A 60 mm servo, up to 1.5 kg, must be held in line with a 12 mm shaft that comes out of a belt box. All distances are from the box's outer face. The shaft ends at 17 mm, and a coupling 32 mm across covers 5 to 39 mm; its two clamp screws sit at 11 and 33 mm, 11 mm off the axis, and must be reached with a key from above. The box has a centring recess, 25 mm across and 2.2 mm deep, and five M3 threads on a 52 mm circle, one of them straight below the axis. The servo has a 50 h7 pilot 3 mm high, four holes on a 70 mm circle and a 14 mm shaft 30 mm long, which should stop short of the other shaft. The bench is 42 mm below the axis. Indoors, 200 a year.

At 50 mm from the box the servo's shaft ends at 20 mm, 3 mm short of the other, and fills the coupling's motor hub. So the bracket is a 50 mm tube with a flange at each end. Solid stock would mostly become chips, and 200 a year are few for a die, so it is investment-cast in A356, milled at both ends and painted.

The neck is 44 mm outside and 37 mm inside, 2.5 mm clear of the coupling. A window 28 mm wide, from 7 to 39 mm, opens both clamp screws to a key.

A 24.96 mm spigot centres the foot. The servo sits in a recess of 50.04 x 3.5 mm, and the neck flares behind it to back up the thin floor. The flange is 72 mm square and clears the bench by 6 mm.

Five 6 mm holes in the flange let a driver reach the foot's screws. They cut into the recess's rim, and the five lands between them still centre the pilot. The motor's screw holes are short slots, which also accept a 47.14 mm square pattern.

The model, in CadQuery:

```python
"""Square bracket. z = 0 is the box's outer face, z points away from the box along the shaft, and +y is up."""

import math
import cadquery as cq

CLEARANCE = {3: 3.4, 4: 4.5, 5: 5.5, 6: 6.6}
LEAD_IN, CAST_R = 0.4, 0.7
COVER_HALF = 28.5
SCREW_CIRCLE_R, COVER_SCREWS = 26, 5
PILOT_PLAY = 0.04
COVER_RECESS_D = 25
SQUARE_BRACKET = dict(length=50, window=28)
BRACKET_FOOT_T, BRACKET_FLANGE_T, BRACKET_CORNER_R = 4, 5, 4
BRACKET_FOOT_Z = (-30.5, 26.5)
BRACKET_NECK_D, BRACKET_BORE_D, BRACKET_SHAFT_HOLE_D, BRACKET_SPIGOT_H = 44, 37, 16, 2
WINDOW_MARGIN, WINDOW_R = 3, 4
BRACKET_DRIVER_D = 6  # holes in the flange: the foot's screws pass on their driver; five lands of the servo's register stand between them
MOTOR_HOLE_D = 5.2
SQUARE_SIDE, SERVO_PILOT_D, SERVO_CIRCLE_D = 72, 50.04, 70  # 60 mm servo face, whose spigot is 50 h7 and 3 high
SERVO_SLOT, SERVO_FLARE, MOTOR_PILOT_DEPTH = 3.5, 5, 3.5
SCREW_ANGLES = [-90 + k * 360 / COVER_SCREWS for k in range(COVER_SCREWS)]
SCREW_POINTS = [(SCREW_CIRCLE_R * math.cos(math.radians(a)), SCREW_CIRCLE_R * math.sin(math.radians(a))) for a in SCREW_ANGLES]


def bracket_casting(length, window):
    flange_z, neck_r = length - BRACKET_FLANGE_T, BRACKET_NECK_D / 2
    y0, y1 = BRACKET_FOOT_Z
    foot = (
        cq.Workplane("XY")
        .center(0, (y0 + y1) / 2)
        .rect(2 * COVER_HALF, y1 - y0)
        .extrude(BRACKET_FOOT_T)
        .edges("|Z")
        .fillet(BRACKET_CORNER_R)
    )
    # the neck flares behind the servo's recess
    neck = (
        cq.Workplane("XZ")
        .polyline([
            (0, 0),
            (neck_r, 0),
            (neck_r, flange_z - SERVO_FLARE),
            (neck_r + SERVO_FLARE, flange_z),
            (0, flange_z),
        ])
        .close()
        .revolve(360, (0, 0), (0, 1))
    )
    spigot = cq.Workplane("XY").circle((COVER_RECESS_D - PILOT_PLAY) / 2).extrude(-BRACKET_SPIGOT_H)
    flange = (
        cq.Workplane("XY", origin=(0, 0, flange_z))
        .rect(SQUARE_SIDE, SQUARE_SIDE)
        .extrude(BRACKET_FLANGE_T)
        .edges("|Z")
        .fillet(BRACKET_CORNER_R)
    )
    top = cq.Workplane("XY", origin=(0, 0, length))
    part = (
        foot.union(neck)
        .union(spigot)
        .union(flange)
        .cut(top.circle(BRACKET_BORE_D / 2).extrude(BRACKET_FOOT_T - length))
        .cut(top.circle(BRACKET_SHAFT_HOLE_D / 2).extrude(-2 * length))
    )
    part = (
        part.edges("%CIRCLE")
        .filter(lambda e: BRACKET_BORE_D / 2 - 0.1 < e.radius() < neck_r + 0.1 and e.Center().z < length - 1)
        .fillet(CAST_R)
    )
    z0, z1 = BRACKET_FOOT_T + WINDOW_MARGIN, flange_z - SERVO_FLARE - 1
    opening = (
        cq.Workplane("XZ")
        .center(0, (z0 + z1) / 2)
        .rect(window, z1 - z0)
        .extrude(-BRACKET_NECK_D)
        .edges("|Y")
        .fillet(WINDOW_R)
    )
    return part.cut(opening)


def motor_bracket(length, window):
    top = cq.Workplane("XY", origin=(0, 0, length))
    screw_holes = cq.Workplane("XY").pushPoints(SCREW_POINTS).circle(CLEARANCE[3] / 2).extrude(BRACKET_FOOT_T)
    driver_holes = top.pushPoints(SCREW_POINTS).circle(BRACKET_DRIVER_D / 2).extrude(-(BRACKET_FLANGE_T + SERVO_FLARE))
    pilot = top.circle(SERVO_PILOT_D / 2).extrude(-MOTOR_PILOT_DEPTH)
    lead_in = cq.Workplane(
        obj=cq.Solid.makeCone(
            SERVO_PILOT_D / 2, SERVO_PILOT_D / 2 + LEAD_IN, LEAD_IN, pnt=cq.Vector(0, 0, length - LEAD_IN)
        )
    )
    # the slots take the NEMA 23 square as well
    slots = (
        top.polarArray((SERVO_CIRCLE_D - SERVO_SLOT) / 2, 45, 360, 4)
        .slot2D(SERVO_SLOT + MOTOR_HOLE_D, MOTOR_HOLE_D)
        .extrude(-BRACKET_FLANGE_T)
    )
    return (
        bracket_casting(length, window)
        .faces("<Z")
        .edges(cq.selectors.RadiusNthSelector(-1))
        .chamfer(LEAD_IN)
        .cut(screw_holes)
        .cut(driver_holes)
        .cut(pilot)
        .cut(lead_in)
        .cut(slots)
    )


result = motor_bracket(**SQUARE_BRACKET)
```
